A flat strain wave gear in a robot's wrist comes without an input bearing. Design the cover that closes its rear and carries the belt end of its input shaft.

Datum is the gear's rear flange face, with distances going backward. The gear's pilot is 59.96 across and 3 long, with a 1 mm O-ring at its root. Eight M3 button screws, on a 71 circle, pass through your piece and the gear. The gear's turning cup reaches 2 behind the datum. The bearing is 8 × 16 × 5 and lies from 3 to 8; your piece stops its outer ring from moving backward. The belt pulley, 31.5 across, begins at 5.8, with a hollow 22 across that goes in to 9.3. It turns at up to 6,750 rpm, so nothing may touch it. Stay within the gear's 79 flange. Belt pull is up to 100 N. Make 1,500 a year.

Space decides this one: the bearing has to reach into the pulley's hollow. So the piece is a shallow dish with a small nose, 8.8 deep in all.

It is turned from C45 bar. The 60 pilot bore and the 16 bearing seat both open to the front, so they are cut in one chucking and share an axis. That keeps the input shaft true to the gear. Steel also allows thin walls: the dish's floor is 2.1 thick and the nose 2.5 round the bearing.

The floor's inside is at 3.2, clear of the turning cup by 1.2. Its outside ends at 5.3, 0.5 before the pulley. The nose is 21 across and ends at 8.8, so it has 0.5 all round in the hollow and at its bottom. A 0.8 lip with a 14 hole holds the bearing's outer ring. The rim is 77 across and 3 thick with eight 3.4 holes, and a 62.6 recess takes the O-ring. The piece is blackened.

The part in build123d (millimetres):

```python
"""J5 input housing. z = 0 is the gear's output face: the brief's datum, the rear flange face, is at z = -20, and backward is -z."""

import math
from dataclasses import dataclass, replace
from build123d import *

PRESS = 0.03
LEAD_IN = 0.5
PITCH = {2.5: 0.45, 3: 0.5, 4: 0.7, 5: 0.8, 6: 1, 8: 1.25, 12: 1}  # M12 is the fine thread of panel parts
CLEARANCE = {2.5: 2.9, 3: 3.4, 4: 4.5, 5: 5.5, 6: 6.6, 8: 9}
COUNTERBORE = {2.5: 5, 3: 6, 4: 7.5, 5: 9.5, 8: 14}
DRILL_POINT, JIG_POINT = 140, 0.6  # angle of the mill's drills; slope of the 118 degree drills of a jig
FAR = 600
WAYS = {"+X": (1, 0, 0), "-X": (-1, 0, 0), "+Y": (0, 1, 0), "-Y": (0, -1, 0), "+Z": (0, 0, 1), "-Z": (0, 0, -1)}


def sign(way):
    return 1 if way[0] == "+" else -1


def opposite(way):
    return "+-"[way[0] == "+"] + way[1]


def spot(way, point, level):
    place = list(point)
    place.insert("XYZ".index(way[1]), level)
    return Vector(*place)


def face(way, point, level):
    return Plane(spot(way, point, level), x_dir=(0, 1, 0) if way[1] == "X" else (1, 0, 0), z_dir=WAYS[way])


def polar(radius, angle, centre=(0, 0)):
    return centre[0] + radius * math.cos(math.radians(angle)), centre[1] + radius * math.sin(math.radians(angle))


def ring(count, diameter, centre=(0, 0), start=0):
    return tuple(polar(diameter / 2, start + 360 * k / count, centre) for k in range(count))


def spun(profile):
    """The solid that a profile of (radius, z) sweeps about z."""
    return Solid.revolve(Face(Wire.make_polygon([(r, 0, z) for r, z in profile])), 360, Axis.Z)


def outline(way, rect, level, radius=0):
    u0, u1, v0, v1 = rect
    wire = Wire.make_polygon([spot(way, p, level) for p in ((u0, v0), (u1, v0), (u1, v1), (u0, v1))])
    return Face(wire).fillet_2d(radius, Face(wire).vertices()).outer_wire() if radius else wire


@dataclass(frozen=True)
class Round:
    """Round holes from top to floor. how: drill, ream, tap, sink (a counterbore), pocket, seat (a fit with a lead-in) or cast."""
    name: str
    way: str
    points: tuple
    d: float
    top: float
    floor: float
    how: str = "drill"
    cored: bool = False

    @property
    def depth(self):
        return abs(self.top - self.floor)

    @property
    def pilot(self):
        """Diameter and depth of the drill that goes first."""
        if self.how == "tap":
            return round(self.d - PITCH[self.d] + 0.001, 2 if self.d < 3 else 1), self.depth + 2 * PITCH[self.d]
        return (round(self.d - (0.2 if self.d < 13 else 0.5), 1), self.depth + 1) if self.how == "ream" else (self.d, self.depth)

    def solids(self):
        r, (drill, deep) = self.d / 2, self.pilot
        profile = [(0, 0), *([(r + LEAD_IN, 0), (r, -LEAD_IN)] if self.how == "seat" else [(r, 0)]), (r, -self.depth)]
        if self.how in ("tap", "ream"):
            profile += [(drill / 2, -self.depth), (drill / 2, -deep)]
        point = drill / 2 / math.tan(math.radians(DRILL_POINT / 2)) if self.how in ("drill", "tap", "ream") else 0
        hole = spun([*profile, (0, -deep - point)])
        return [face(self.way, p, self.top).location * hole for p in self.points]


@dataclass(frozen=True)
class Slot:
    """A straight slot with round ends about start and end."""
    name: str
    way: str
    start: tuple
    end: tuple
    width: float
    top: float
    floor: float

    def solids(self):
        a, b = (spot(self.way, p, self.floor) for p in (self.start, self.end))
        with BuildSketch(Plane((a + b) / 2, x_dir=b - a, z_dir=WAYS[self.way])) as slot:
            SlotCenterToCenter((b - a).length, self.width)
        return [Solid.extrude(slot.sketch.face(), spot(self.way, (0, 0), self.top - self.floor))]


@dataclass(frozen=True)
class Dowels:
    """Dowels across the joint at level. They are pressed sunk deep into the face that looks along way, and slide into the other."""
    piece: str
    d: float
    length: float
    way: str
    points: tuple
    level: float
    sunk: float

    @property
    def floor(self):
        return self.level - sign(self.way) * self.sunk

    def tight(self):
        return Round("dowel holes", self.way, self.points, self.d - PRESS, self.level, self.floor, "ream")

    def sliding(self):
        return Round("dowel holes", opposite(self.way), self.points, self.d + PRESS, self.level, self.floor + sign(self.way) * (self.length + 0.5), "ream")

    def hole_and_slot(self, slack):
        """The first dowel locates in a reamed hole. The second only clocks, in a slot that points at the first and has slack each way."""
        holes, (first, second) = self.sliding(), self.points
        heading = math.degrees(math.atan2(first[1] - second[1], first[0] - second[0]))
        return replace(holes, points=(first,)), Slot("dowel slot", holes.way, polar(-slack, heading, second), polar(slack, heading, second), holes.d, holes.top, holes.floor)


@dataclass(frozen=True)
class Screws:
    """A set of screws whose heads look along way. The thread begins at level; grip is what they clamp."""
    name: str
    d: float
    length: float
    way: str
    points: tuple
    level: float
    grip: float
    head: str = "Cap"

    @property
    def seat(self):
        return self.level + sign(self.way) * self.grip

    def tapped(self, through=None):
        depth = through + 2 * PITCH[self.d] if through else math.ceil(self.length - self.grip + 1.5 * PITCH[self.d])
        return Round(f"{self.name} threads", self.way, self.points, self.d, self.level, self.level - sign(self.way) * depth, "tap")

    def drilled(self):
        return Round(f"{self.name} holes", self.way, self.points, CLEARANCE[self.d], self.seat, self.level - sign(self.way) * 0.5)

    def drilled_from_behind(self):
        return Round(f"{self.name} holes", opposite(self.way), self.points, CLEARANCE[self.d], self.level, self.seat + sign(self.way) * 0.5)

    def sunk(self, top):
        return Round(f"{self.name} counterbores", self.way, self.points, COUNTERBORE[self.d], top, self.seat, "sink")

    def moved(self, way, centre, origin):
        """The same set on a unit whose z axis looks along way and whose origin lies at centre and origin."""
        points = tuple((u + centre[0], v + centre[1]) for u, v in self.points)
        return replace(self, way=way if self.way == "+Z" else opposite(way), points=points, level=origin + sign(way) * self.level)


@dataclass(frozen=True)
class Turned:
    """A turned piece from z = top downward: each step is a diameter and the z at which it ends. Outer corners are chamfered."""
    top: float
    outside: tuple
    inside: tuple = ()
    edge: float = 0.4
    grooves: tuple = ()  # diameter, upper z, width
    point: float = 0  # height of a cone at the lower end, which fits a twist drill's point

    def side(self, steps, out):
        points = [(steps[0][0] / 2 - out * self.edge, self.top), (steps[0][0] / 2, self.top - self.edge)]
        for (d, z), (following, _) in zip(steps, steps[1:]):
            r, s = d / 2, following / 2
            edge = self.edge if abs(s - r) > self.edge + 0.25 else abs(s - r)
            points += [(r, z), (s - out * edge, z), (s, z - edge)] if (s - r) * out > 0 else [(r, z + edge), (r - out * edge, z), (s, z)]
        d, z = steps[-1]
        rise, run = (self.point, self.point / JIG_POINT) if self.point else (self.edge, self.edge)
        points += [(d / 2, z + rise), (d / 2 - out * run, z)]
        return [p for k, p in enumerate(points) if not k or math.dist(p, points[k - 1]) > 1e-6]

    def section(self):
        bore = self.side(self.inside, -1) if self.inside else [(0, self.top), (0, self.outside[-1][1])]
        whole = Face(Wire.make_polygon([(r, 0, z) for r, z in self.side(self.outside, 1) + bore[::-1]]))
        return whole.cut(*(Face(outline("+Y", (d / 2, FAR, z - width, z), 0)) for d, z, width in self.grooves)) if self.grooves else whole


def machine(*features):
    """Cuts features from the part that is being built."""
    if features:
        add([solid for feature in features for solid in feature.solids()], mode=Mode.SUBTRACT, clean=False)


@dataclass(frozen=True)
class Reducer:
    """A housed strain wave reducer. Its output face is z = 0, and all of it lies below."""
    flange: float
    nose: float
    output: float
    cup: float
    pilot: float
    bore: float
    front: float  # depth of the flange's front,
    rear: float  # of its rear
    end: float  # and of the pilot's end
    hub: float  # thickness of the output
    bolts: tuple  # count, circle, size, length
    output_bolts: tuple  # points, size, length, grip
    grams: float
    proud: float = 4

    @property
    def flange_screws(self):
        count, circle, d, length = self.bolts
        return Screws("reducer", d, length, "+Z", ring(count, circle, start=180 / count), -self.rear, self.rear - self.front)

    @property
    def output_screws(self):
        points, d, length, grip = self.output_bolts
        return Screws("output", d, length, "+Z", points, 0, grip)

    @property
    def cam_top(self):
        return min(8, self.rear - self.front - 1) - self.rear

    def output_pin(self, way="+Z", centre=(0, 0), level=0, sunk=5.5):
        """The dowel on the bolt circle that clocks the link."""
        return Dowels("Output dowel", 4, 10, way, (polar(math.hypot(*self.output_bolts[0][0]), 0, centre),), level, sunk)


FLAT_17 = Reducer(79, 63, 40, 43, 60, 0, 12, 20, 23, 10, (8, 71, 3, 16), (ring(6, 28, start=30), 4, 10, 5), 660)  # no input bearings; at 100:1, 16 N m rated and 37 peak
KEY_WIDTH = 5
KEY_HEIGHT = 3
GEAR_KEY = 12
BRAKE_KEY = 8
BELT_BEARING = 16
BELT_LEVEL = -28
FORK_SEAM = 45
J5_FLANGE_SCREWS = replace(FLAT_17.flange_screws, way="-Y", level=-FORK_SEAM, grip=FLAT_17.end - FLAT_17.front, head="Button")  # through the input housing too
J5_INPUT_HOUSING = Turned(-FLAT_17.rear, ((77, -FLAT_17.end), (64.5, -25.3), (21, BELT_LEVEL - 0.8)),
                          ((FLAT_17.pilot + 2.6, -FLAT_17.rear - 0.8), (FLAT_17.pilot, -FLAT_17.end - 0.2), (BELT_BEARING, BELT_LEVEL), (14, BELT_LEVEL - 0.8)), 0.3)
J5_INPUT_HOLES = Round("screw holes", "-Z", FLAT_17.flange_screws.points, CLEARANCE[J5_FLANGE_SCREWS.d], -FLAT_17.end, 0.5 - FLAT_17.rear)


def turned(shape, *cuts):
    with BuildPart() as part:
        revolve(shape.section(), Axis.Z)
        machine(*cuts)
    return part.part


def hole(point, d, slot=0, angle=0):
    """A cut hole: its centre, width, and the length and direction over which it is drawn out."""
    return point, d, slot, angle


WHITE, DARK = "#f3f1ea", "#2b2c2e"
CAST, ALLOY, STEEL, PLATE = "aluminium A356", "aluminium 6061-T6", "steel C45", "steel DC01"
MADE = {
    **dict.fromkeys(("Base", "Turret", "Turret cable housing", "Upper arm", "Arm cable housing", "Elbow housing", "Forearm"), (CAST, f"{WHITE} paint")),
    "Wrist body": (CAST, f"{DARK} paint"), "Wrist cap": ("ABS", f"{DARK} plastic"),
    **dict.fromkeys(("Large cap", "Small cap", "Shoulder dome", "Arm cover", "Elbow cover", "Fork cover"), ("ABS", f"{WHITE} plastic")),
    **{f"{size} {piece}": (STEEL, "blackened steel") for size in ("Large", "Small") for piece in ("motor housing", "end shield")},
    **dict.fromkeys(("Large rotor shaft", "Small rotor shaft"), (STEEL, "steel")),
    **dict.fromkeys(("Trunnion", "Calibration boss"), (STEEL, "blackened steel")), "Tool flange": ("stainless steel 303", "stainless steel"),
    **dict.fromkeys(("J6 adapter", "Tool plate", "Stem shoe"), (ALLOY, "aluminium")), "Stem": ("aluminium 6063-T6", "aluminium"),
    "J1 cable tube": ("mild steel S235", "blackened steel"), "J4 stop slider": (STEEL, "blackened steel"),
    **dict.fromkeys(("Connector plate", "Bottom cover", "J5 motor plate", "J4 motor bracket", "Cable bracket"), (PLATE, "zinc steel")),
    "Encoder board": ("FR4", "green plastic"),
    **dict.fromkeys(("J1 loop bracket", "Drum bracket"), (PLATE, "zinc steel")), "Tube holder": (STEEL, "blackened steel"),
    "J5 input housing": (STEEL, "blackened steel"), "J5 input shaft": (STEEL, "steel"),
    "Stop post": ("structural steel S355", "blackened steel"), **dict.fromkeys(("J2 buffer", "J3 buffer", "Loop drum", "Glide plate"), ("acetal (POM)", f"{WHITE} plastic")),
}
PIECES = {name: {"folder": name.lower().replace(" ", "_"), "material": material, "finish": finish} for name, (material, finish) in MADE.items()}


def buy(piece, name, finish=None, grams=None, threads=None, **more):
    PIECES[piece] = {"bought": name, **{key: value for key, value in dict(finish=finish, grams=grams, threads=threads, **more).items() if value}}
    return piece


for piece, length in (("Gear key", GEAR_KEY), ("Brake key", BRAKE_KEY)):
    buy(piece, f"parallel key DIN 6885-3 A {KEY_WIDTH} x {KEY_HEIGHT} x {length}", "steel", material=STEEL)

result = turned(J5_INPUT_HOUSING, J5_INPUT_HOLES)
```
